We need the front quarter of a laced upper-arm cuff, 50 a year. Heights are from the cuff's lower edge, radii from its axis.

- Below, it wraps a round plate of 40.7 mm radius and 30 mm height. It joins a similar quarter on each side, and those two take the screws.
- A sliding lock's neck, 5 mm wide, passes out through its middle below 10 mm height.
- Above, from 79 to 173 mm, it presses the stump through 3 mm of foam whose outer face lies at 41 mm radius.
- A 1.5 mm lace crosses it at about 168, 156, 135, 114, 93 and 83 mm. At 114 mm a loop turns down to a latch lever.
- The lever pivots on an M3 screw at 54 mm radius and 94 mm height, and its fork is 9 mm wide inside.

Each tightening bends the upper part a few millimetres inward. The fitter must be able to shape it to the stump. Expect sweat and 40 °C.

Repeated inward bending decides how this part is made. It is printed in PLA, lying with its outer face up, so that the 27 mm wide strut bends along its layers. PLA also softens enough for the fitter to form it.

The panel is 94 mm high, about 48 mm wide and 4 mm thick. Two grooves leave 1.6 mm of wall, where the warmed wings fold. The bosses of the two loop guides at 114 mm stand wholly on the wings, from 14.6 to 18.6 mm off the panel's middle. If they stood 2.1 mm further in, they would fill both grooves over 7.4 mm of height, and the wings couldn't fold freely. To make room, the wing guides beside them are only 3.4 mm long.

At the collar the stay thins to an inner layer that runs 8° past each quarter line. The side stays lap over it for about 12 mm, with 0.1 mm for glue.

The lace runs through 2.6 mm bores in round bosses. Two extra guides turn the loop down at 114 mm. The latch's boss is 8.4 mm wide, which leaves 0.3 mm a side in the fork. A 7 mm notch at the lower edge clears the lock's neck by 1 mm a side.

The part in build123d (millimetres):

```python
"""Front stay."""

import math
from functools import cache
from build123d import *

SLIDE = 0.3  # play a side where printed pieces slide
GLUE = 0.1  # gap a side where they are glued
SEAT = 0.1  # play at an end stop
LEAD_IN = 0.6
M3_CLEAR = 3.4
M4_CLEAR = 4.5
SUNK_HEAD, SUNK_HEAD_H, SUNK_L = 7.5, 2.2, 12  # countersunk screw DIN 965 M4, with the largest head of that standard
SUNK_RIM = SUNK_HEAD_H - (SUNK_HEAD - 4) / 2
NUTS = {3: (5.5, 2.4, 4), 5: (8, 4.7, 6.2), 6: (10, 5.2, 7)}
CUFF_R, CUFF_BORE_R, CUFF_FLARE = 45, 41, 2.5
STRUT_W, STRUT_IN = 27, CUFF_BORE_R
SCALLOP_Z, SCALLOP_H = 34, 38
LAP_R, LAP_ANGLE = 43.3, 8  # the collar is glued from four quarters, so that the layers run along the struts
RIB_T, RIB_FOOT, RIB_SHOULDER = 1.2, (4, 2), (13, 70)  # the V on each strut: half width and height
CREASE_W, CREASE_WEB = 1.2, 1.6
PANEL_Z, PANEL_H, PANEL_T = 79, 94, 4
PANEL_TOP, PANEL_OUT = PANEL_Z + PANEL_H, STRUT_IN + PANEL_T
WING_W, WING_ANGLE, PANEL_RIB_D = 11, 18, 5
FRONT, OUTER, REAR, INNER = 0, 90, 180, 270  # the panels, in the order that the lace meets them
LACE_R = PANEL_OUT + 2.2
GUIDE_D, GUIDE_BORE, GUIDE_GAP = 7.4, 2.6, 1.1
HELIX_START, HELIX_PITCH, TOP_ROW, BOTTOM_ROW = 156, 21, 168, 83
LACE_RUN = range(-360, 1531, 90)  # where the lace crosses a panel, in degrees round the helix
LATCH_ROW, LAST_ROW = 720, 1440  # the crossings of the front panel that feed the latch and close the bottom
CUFF_SCREW_Z, CUFF_SCREW_ANGLES = 18, (60, 120, 240, 300)
LATCH_R = 54
LATCH_Z = 94
LATCH_BOSS_W = 8.4
LATCH_HEAD_R = 5
LOOP_HALF, LOOP_GUIDE_L, LOOP_GUIDE_R = 14.6, 4, LACE_R + 1.5  # these guides stand on the wings, clear of the creases
BED_TOP, BED_W, RAIL_Z, BRIDGE_Z, BRIDGE_T = 50.5, 19, 97, 133, 8.5
SLIDER_W = 9.5
SLIDER_H = 7
SLIDER_FOOT = 12.5
TENSION_R = 54
COLLAR_Z = BRIDGE_Z + 5.4
SPANNER_W = 13
HOUSING_D = 5
TIE_HEIGHTS, TIE_W, TIE_T, SADDLE_BAR = (114, 135, 156), 2.5, 1, 2
STOP_Z, STOP_D, STOP_L = 141.5, 9, 4  # the collar by which the housing bears on the cuff
CRADLE_L, CRADLE_W, CRADLE_FOOT = 12, 11, 22  # the buttress above it: 3 MPa between its layers with 200 N on the wire
SADDLE_TOP = LACE_R + GUIDE_D / 2
HOUSING_R = SADDLE_TOP + HOUSING_D / 2 + SEAT
PLATE_H = 30
HUB_H = 10
PLUNGER_NECK_W = 5
BASE = (Align.CENTER, Align.CENTER, Align.MIN)


def sin(angle):
    return math.sin(math.radians(angle))


def cos(angle):
    return math.cos(math.radians(angle))


def tan(angle):
    return math.tan(math.radians(angle))


def polar(radius, angle):
    return Vector(radius * cos(angle), radius * sin(angle))


def rod(start, end, d):
    start, end = Vector(start), Vector(end)
    return Solid.make_cylinder(d / 2, (end - start).length, Plane(start, z_dir=end - start))


def block(x, y, z):
    """A box between the given limits along each axis."""
    return Solid.make_box(x[1] - x[0], y[1] - y[0], z[1] - z[0], Plane((x[0], y[0], z[0])))


def outline(corners):
    """A flat shape through corners (x, y), which are rounded where a radius follows."""
    with BuildSketch() as shape:
        with BuildLine():
            Polyline(*[tuple(c)[:2] for c in corners], close=True)
        make_face()
        for corner in corners:
            if isinstance(corner, tuple) and len(corner) > 2:
                fillet(shape.vertices().sort_by_distance((*corner[:2], 0))[0], corner[2])
    face = shape.sketch.face()
    return face if face.normal_at().Z > 0 else -face


def fan(radius, start, end):
    with BuildSketch() as shape:
        with BuildLine():
            arc = CenterArc((0, 0), radius, start, end - start)
            Polyline(arc @ 1, (0, 0), arc @ 0)
        make_face()
    return shape.sketch


def slab(shape, plane, start, end):
    """A flat shape, set on a plane and drawn out between two heights above it."""
    return [Solid.extrude(plane.offset(start) * face, plane.z_dir * (end - start)) for face in shape.faces()]


def countersink(frame, depth, mouth=SUNK_HEAD + 0.4):
    """Room for an M4 countersunk screw whose head's top lies at the frame's origin."""
    with BuildPart() as room:
        with BuildSketch(Plane.XZ):
            head, shank = SUNK_HEAD / 2, M4_CLEAR / 2
            Polygon((0, -depth), (shank, -depth), (shank, shank - head - SUNK_RIM), (mouth / 2, mouth / 2 - head - SUNK_RIM), (mouth / 2, 8), (0, 8), align=None)
        revolve(axis=Axis.Z)
    return room.part.moved(frame)


def panel_line(radius):
    """Wing tip, crease, crease and wing tip of a panel, at this distance from the cuff's axis."""
    out = radius - PANEL_OUT
    crease = Vector(radius, STRUT_W / 2 + out * tan(WING_ANGLE / 2))
    tip = Vector(PANEL_OUT, STRUT_W / 2) + polar(WING_W, 90 + WING_ANGLE) + polar(out, WING_ANGLE)
    return [Vector(tip.X, -tip.Y), Vector(crease.X, -crease.Y), crease, tip]


def lace_height(turn):
    """The lace runs level round the top, down a helix, and level round the bottom."""
    return max(BOTTOM_ROW, min(TOP_ROW, HELIX_START - HELIX_PITCH * turn / 360))


def lace_guides(turn):
    """The ends of the three guides at one crossing of a panel: wing, middle, wing."""
    points = [p + (0, 0, lace_height(turn + math.degrees(math.atan2(p.Y, p.X)))) for p in panel_line(LACE_R)]
    runs = [(b - a).normalized() for a, b in zip(points, points[1:])]
    gap = 7.7 if turn == LATCH_ROW else GUIDE_GAP  # leaves room for the loop's guides
    return [(points[0] + runs[0] * 0.3, points[1] - runs[0] * gap), (points[1] + runs[1] * GUIDE_GAP, points[2] - runs[1] * GUIDE_GAP), (points[2] + runs[2] * gap, points[3] - runs[2] * 0.3)]


def loop_guides():
    """The two guides from which the lace turns down to the latch."""
    z = lace_height(LATCH_ROW)
    return [tuple(Vector(LOOP_GUIDE_R, side * y, z) for y in (LOOP_HALF + LOOP_GUIDE_L, LOOP_HALF)) for side in (-1, 1)]


def guide_boss(start, end):
    run = (end - start).normalized()
    with BuildPart() as boss:
        with BuildSketch(Plane(start, x_dir=Vector(1, 0, 0) - run * run.X, z_dir=run)):
            Circle(GUIDE_D / 2)
            Rectangle(GUIDE_D / 2 + 0.5 + max(0, start.X - LACE_R), GUIDE_D, align=(Align.MAX, Align.CENTER))
        extrude(amount=(end - start).length)
    return boss.part


def latch_mount():
    with BuildPart() as mount:
        with BuildSketch(Plane.XZ):
            r = LATCH_HEAD_R - 0.4
            with Locations((LATCH_R, LATCH_Z)):
                Circle(r)
                Rectangle(LATCH_R - PANEL_OUT + 1, 2 * r, align=(Align.MAX, Align.CENTER))
                Circle(M3_CLEAR / 2, mode=Mode.SUBTRACT)
        extrude(amount=LATCH_BOSS_W / 2, both=True)
    return mount.part


def slider_section(play=0):
    """The slider seen from above: a bar on a dovetail foot."""
    side = [(BED_TOP, SLIDER_FOOT / 2 + play), (BED_TOP + 1.3, SLIDER_FOOT / 2 + play), (BED_TOP + 2.8, SLIDER_W / 2 + play), (BED_TOP + SLIDE + SLIDER_H + play, SLIDER_W / 2 + play)]
    side[0] = (BED_TOP + SLIDE - play, side[0][1])
    return outline([*side, *((x, -y) for x, y in reversed(side))])


def tensioner_bed():
    """A bed over the lace rows, two rails for the slider, and the bridge that carries the screw."""
    half, top = BED_W / 2, BRIDGE_Z + BRIDGE_T
    with BuildPart() as bed:
        with BuildSketch(Plane.YZ.offset(PANEL_OUT - 1)):
            add(outline([(-half + 4, BOTTOM_ROW + 2), (half - 4, BOTTOM_ROW + 2), (half + 0.5, RAIL_Z - 2, 8), (half + 0.5, top + 1), (3, top + 5, 2), (-3, top + 5, 2), (-half - 0.5, top + 1)]))
        extrude(amount=BED_TOP - PANEL_OUT + 1)
        with BuildSketch(Plane.XZ):
            Polygon((BED_TOP, RAIL_Z), (TENSION_R + 0.5, RAIL_Z + 4), (TENSION_R + 0.5, top), (BED_TOP, top), align=None)
        extrude(amount=half, both=True)
        with BuildSketch(Plane.XY.offset(BRIDGE_Z)):
            add(outline([(BED_TOP, -half), (TENSION_R + 0.5, -half), (TENSION_R + 4.8, -4.5, 3), (TENSION_R + 4.8, 4.5, 3), (TENSION_R + 0.5, half), (BED_TOP, half)]))
        extrude(amount=BRIDGE_T)
        add(slab(slider_section(SLIDE), Plane.XY, RAIL_Z - 1, BRIDGE_Z), mode=Mode.SUBTRACT)
        add(rod((TENSION_R, 0, BRIDGE_Z), (TENSION_R, 0, top), M3_CLEAR), mode=Mode.SUBTRACT)
        window = (COLLAR_Z - NUTS[3][2] - 0.2, COLLAR_Z + 0.2)  # a locknut keeps the screw from lifting, and a spanner holds it here while the screw is run in
        add(block((BED_TOP, BED_TOP + 10), (-SPANNER_W / 2, SPANNER_W / 2), window), mode=Mode.SUBTRACT)
    return bed.part


def cuff_panel(angle):
    guides, bores = [], []
    for turn in LACE_RUN:
        if turn % 360 != angle:
            continue
        left, middle, right = lace_guides(turn)
        guides += [left, right]
        bores += [left, right]
        if angle == OUTER and BOTTOM_ROW < middle[0].Z < BRIDGE_Z:  # under the tensioner's bed
            run = (middle[1] - middle[0]).normalized()
            guides += [(middle[0], middle[0] + run * 4), (middle[1] - run * 4, middle[1])]
            bores.append(middle)
        elif angle == FRONT and LATCH_ROW < turn < LAST_ROW:  # through the root of the latch mount
            bores.append(middle)
        elif turn not in (LATCH_ROW, LAST_ROW, LACE_RUN[-1]):
            guides.append(middle)
            bores.append(middle)
    if angle == FRONT:
        guides += loop_guides()
        bores += loop_guides()
    with BuildPart() as panel:
        add(slab(outline([*panel_line(PANEL_OUT), *reversed(panel_line(STRUT_IN))]), Plane.XY, PANEL_Z, PANEL_TOP))
        with BuildSketch(Plane.XY.offset(PANEL_Z)):  # warmed, the wings fold to the stump at these grooves
            for crease, side in zip(panel_line(PANEL_OUT)[1:3], (-1, 1)):
                with Locations(crease):
                    SlotOverall(2 * (PANEL_T - CREASE_WEB), CREASE_W, rotation=side * WING_ANGLE / 2)
        extrude(amount=PANEL_H, mode=Mode.SUBTRACT)
        add([guide_boss(a, b) for a, b in guides])
        if angle == FRONT:
            add(latch_mount())
        if angle == OUTER:
            add(tensioner_bed())
            add(rod((PANEL_OUT, 0, BRIDGE_Z + BRIDGE_T + 4), (PANEL_OUT, 0, TOP_ROW), PANEL_RIB_D))
        if angle == REAR:  # saddles for the ties that hold the Bowden housing
            add([block((PANEL_OUT, SADDLE_TOP), (-HOUSING_D / 2, HOUSING_D / 2), (z - 4.5, z + 4.5)) for z in TIE_HEIGHTS])
            side = [(PANEL_OUT - 1, CRADLE_FOOT / 2), (PANEL_OUT, CRADLE_FOOT / 2), (SADDLE_TOP, CRADLE_W / 2), (HOUSING_R, CRADLE_W / 2)]  # takes the housing's thrust
            add(slab(outline([*side, *((x, -y) for x, y in reversed(side))]), Plane.XY, STOP_Z, STOP_Z + CRADLE_L))
            add(rod((HOUSING_R, 0, STOP_Z), (HOUSING_R, 0, STOP_Z + CRADLE_L), HOUSING_D + SEAT), mode=Mode.SUBTRACT)
            add(rod((HOUSING_R, 0, STOP_Z - STOP_L - SLIDE), (HOUSING_R, 0, STOP_Z), STOP_D + 2 * SLIDE), mode=Mode.SUBTRACT)
            slot = (SADDLE_TOP - SADDLE_BAR - TIE_T - 1, SADDLE_TOP - SADDLE_BAR)
            add([block(slot, (-HOUSING_D, HOUSING_D), (z - TIE_W / 2 - 0.5, z + TIE_W / 2 + 0.5)) for z in TIE_HEIGHTS], mode=Mode.SUBTRACT)
        add([rod(a - (b - a).normalized() * 0.4, b + (b - a).normalized() * 0.4, GUIDE_BORE) for a, b in bores], mode=Mode.SUBTRACT)
    return panel.part


def cuff_screw_frame(angle):
    return Rot(0, 0, angle) * Pos(CUFF_R + 0.3, 0, CUFF_SCREW_Z) * Rot(0, 90, 0)


@cache
def cuff_collar():
    """A collar that flares between four flat struts."""
    with BuildPart() as cuff:
        Cone(CUFF_R + 0.1, CUFF_R + CUFF_FLARE, PANEL_Z, align=BASE)
        Box(2 * CUFF_R, 2 * CUFF_R, PANEL_Z, align=BASE, mode=Mode.INTERSECT)
        with BuildPart(mode=Mode.SUBTRACT):
            with BuildSketch(Plane.XZ):
                Polygon((0, 0), (CUFF_BORE_R + LEAD_IN, 0), (CUFF_BORE_R, LEAD_IN), (CUFF_BORE_R, PLATE_H + 1), (STRUT_IN + CUFF_FLARE, PANEL_Z), (0, PANEL_Z), align=None)
            revolve(axis=Axis.Z)
            Box(2 * STRUT_IN + SEAT, 2 * STRUT_IN + SEAT, PANEL_Z, align=BASE, mode=Mode.INTERSECT)
        half = (CUFF_R - STRUT_W / 2) * cos(45)
        for diagonal in (45, 135):
            with BuildSketch(Plane.XZ.rotated((0, 0, diagonal))):
                with Locations((0, SCALLOP_Z + SCALLOP_H)):
                    Ellipse(half, SCALLOP_H)
                    Rectangle(2 * half, SCALLOP_H, align=(Align.CENTER, Align.MIN))
            extrude(amount=2 * CUFF_R, both=True, mode=Mode.SUBTRACT)
    return cuff.part


def make_stay(angle):
    """A quarter of the collar with its ribbed strut and laced panel. The side stays take the screws, and lap over the other two."""
    over, short, long = angle in (OUTER, INNER), 45 - LAP_ANGLE - 0.1, 45 + LAP_ANGLE
    with BuildPart() as stay:
        with BuildSketch():
            add(fan(2 * CUFF_R if over else LAP_R - GLUE, -long, long))
            if over:
                Circle(LAP_R, mode=Mode.SUBTRACT)
            add(fan(2 * CUFF_R, -short, short))
        extrude(amount=PANEL_Z)
        add(cuff_collar(), mode=Mode.INTERSECT)
        add(cuff_panel(angle))
        with BuildSketch(Plane.YZ.offset(CUFF_R)):
            side = [RIB_FOOT, RIB_SHOULDER, (RIB_SHOULDER[0] - CREASE_W / 2, BOTTOM_ROW - GUIDE_BORE / 2)]
            add(outline([*side, *((-y, z) for y, z in reversed(side))]))
        extrude(amount=RIB_T, taper=45)
        if angle == FRONT:
            half = PLUNGER_NECK_W / 2 + 1
            add(block((CUFF_BORE_R - 5, CUFF_R + 5), (-half, half), (0, HUB_H + 1)), mode=Mode.SUBTRACT)
        add([countersink(cuff_screw_frame(a - angle), SUNK_L) for a in CUFF_SCREW_ANGLES if abs(a - angle) < 45], mode=Mode.SUBTRACT)
    return stay.part


@cache
def make_front_stay():
    return make_stay(FRONT)


result = make_front_stay()
```
